A motor-driven lifter raises 8 kg of cutting torches, and this part is the spine that joins everything in it. Heights are from its lower edge, widths from its centreline. Behind, it lies flat on a carriage with four M8 threads at 130 and 190 mm, 32 mm either side. In front it carries a 20 mm wide guide rail, with M5 screws at 40.5, 100.5, 160.5 and 220.5 mm. Three shelves butt against its front, each with two M5 threads 20 mm either side, at 7.5, 256 and 310 mm. Two limit switches take M3 screws 11 mm apart, centred 33 mm to one side at 38 and 236 mm. A sheet cover, 87 mm wide and 448.5 mm high inside, slips over it. The torches hang up to 284 mm ahead of its front face. Sixty a year.

All neighbours but the cover meet on two faces, so a flat bar of 6061 is enough: sawn to 86.5 x 448 x 12 mm, drilled and anodised. Aluminium keeps the moving carriage light.

If all 8 kg hung at the farthest torch, the bar would bend under 78 x 284 = 22 N m. Across the M8 counterbores 58.5 x 12² / 6 = 1,404 mm³ is left, which sees 16 MPa, so the thickness is set by the screws.

- The shelf screws enter from behind. Their heads are sunk 5.5 mm, below the face that lies on the carriage.
- The four M8 screws enter from the front in 5 mm counterbores, so they can be reached with the lifter assembled.
- Guide and switch threads go right through, which makes tapping simple.

The cover is held by M4 threads in the two long edges, three a side and 8 mm deep. No screws are then needed in the front, where the sparks are.

The bar is 86.5 mm wide, +0/-0.5, which leaves at least 0.25 mm a side in the cover. At 87 mm, exactly the cover's inside width, there would be no clearance, and a bar sawn slightly over size would jam in it.

The part in build123d (millimetres):

```python
"""Lifter back.

The origin is level with the lower edge, on the centreline, 63 mm ahead of the front face; x points forward and z up.
"""

from build123d import *

FRONT = (1, 0, 0)
BACK = (-1, 0, 0)
FAR = (0, 1, 0)
NEAR = (0, -1, 0)
LOW = (Align.CENTER, Align.CENTER, Align.MIN)
CUT = Mode.SUBTRACT
PITCH = {3: 0.5, 4: 0.7, 5: 0.8, 6: 1, 8: 1.25, 10: 1.5, 12: 1.75, 16: 2}
TAP_DRILL = {3: 2.5, 4: 3.3, 5: 4.2, 6: 5, 8: 6.8, 10: 8.5, 12: 10.2, 16: 14}
CLEAR = {3: 3.4, 4: 4.5, 5: 5.5, 6: 6.6, 8: 9, 10: 11, 12: 13.5}


def grid(xs, ys, zs):
    """Every point with these coordinates; a plain number stands for itself."""
    xs, ys, zs = [[v] if isinstance(v, (int, float)) else v for v in (xs, ys, zs)]
    return [(x, y, z) for x in xs for y in ys for z in zs]


def both(half, middle=0):
    return (middle - half, middle + half)


def row(count, pitch, middle=0):
    return [middle + (k - (count - 1) / 2) * pitch for k in range(count)]


LIMIT_HOLES = both(5.5)
LIMIT_EYE = 19
CARRIAGE_LOW = -160
LIFTER_W = 90
LIFTER_H = 450
LIFTER_BACK = -75
BACK_T = 12
SHEET_T = 1.5
FACE_X, LIFTER_HALF = LIFTER_BACK + BACK_T, LIFTER_W / 2 - SHEET_T
BACK_HALF = LIFTER_HALF - 0.25  # lets the cover slip over; the full width is held to +0/-0.5
LIFTER_SCREW_Y, LIFTER_SCREW_Z = both(32), both(30)  # four M8 on 64 x 60
LIFTER_COVER_Z = (55, 280, 420)
LIFT = (-70, 80)
LIFTER_FOOT_T = 15
BUSH_FLANGE = (66, 3)
SLIDER_Z = LIFTER_FOOT_T + BUSH_FLANGE[1] - LIFT[0]
SLIDER_H = 78
M5_SINK = 5.5
HANGER_Z = SLIDER_Z + LIFT[1] + SLIDER_H
HANGER_T = 20
LIFT_GUIDE_Z = (LIFTER_FOOT_T + HANGER_Z) / 2
LIFT_GUIDE_HOLES = row(4, 60)
MOTOR_PLATE_Z = 305
MOTOR_PLATE_T = 10
LEDGE_SCREW_Y = both(20)
LEDGE_SCREW_Z = (LIFTER_FOOT_T / 2, HANGER_Z + HANGER_T / 2, MOTOR_PLATE_Z + MOTOR_PLATE_T / 2)
FLAG_Z = (34, 54)
LIFT_LIMIT_Y = 33
LIFT_OVERRUN = 5
LIFT_LIMIT_Z = [SLIDER_Z + end + edge + side * (LIMIT_EYE - LIFT_OVERRUN) for end, edge, side in zip(LIFT, FLAG_Z, (-1, 1))]


def block(xs, ys, zs, mode=Mode.ADD):
    """A box between three pairs of limits."""
    with Locations(tuple(sum(pair) / 2 for pair in (xs, ys, zs))):
        Box(*(abs(b - a) for a, b in (xs, ys, zs)), mode=mode)


def boss(d, points, way, length, mode=Mode.ADD):
    """A cylinder from each point along way."""
    with Locations(*[Plane(p, z_dir=way) for p in points]):
        Cylinder(d / 2, length, align=LOW, mode=mode)


def drill(d, points, way, depth):
    boss(d, points, way, depth, CUT)


def tap_blind(m, points, way, depth):
    """A thread of that depth, with four pitches of drilled hole under it."""
    drill(m, points, way, depth)
    drill(TAP_DRILL[m], points, way, depth + 4 * PITCH[m])


def spots(frame, points):
    """Points of one frame, in the coordinates that the frame stands in."""
    return [tuple((frame * Pos(p)).position) for p in points]


LIFT_LIMITS = [Plane((FACE_X, LIFT_LIMIT_Y, z), x_dir=way, z_dir=FRONT).location for z, way in zip(LIFT_LIMIT_Z, (FAR, NEAR))]

with BuildPart() as back:
    block((LIFTER_BACK, FACE_X), both(BACK_HALF), (0, LIFTER_H - 2))
    mounts = grid(FACE_X, LIFTER_SCREW_Y, [z - CARRIAGE_LOW for z in LIFTER_SCREW_Z])
    drill(CLEAR[8], mounts, BACK, BACK_T)
    drill(14, mounts, BACK, 5)
    ledges = grid(LIFTER_BACK, LEDGE_SCREW_Y, LEDGE_SCREW_Z)
    drill(CLEAR[5], ledges, FRONT, BACK_T)
    drill(9.5, ledges, FRONT, M5_SINK)
    drill(5, grid(FACE_X, 0, [LIFT_GUIDE_Z + z for z in LIFT_GUIDE_HOLES]), BACK, BACK_T)
    drill(3, [p for at in LIFT_LIMITS for p in spots(at, grid(LIMIT_HOLES, 0, 0))], BACK, BACK_T)
    for y, way in zip(both(BACK_HALF), (FAR, NEAR)):
        tap_blind(4, grid(LIFTER_BACK + BACK_T / 2, y, LIFTER_COVER_Z), way, 8)

result = back.part
```
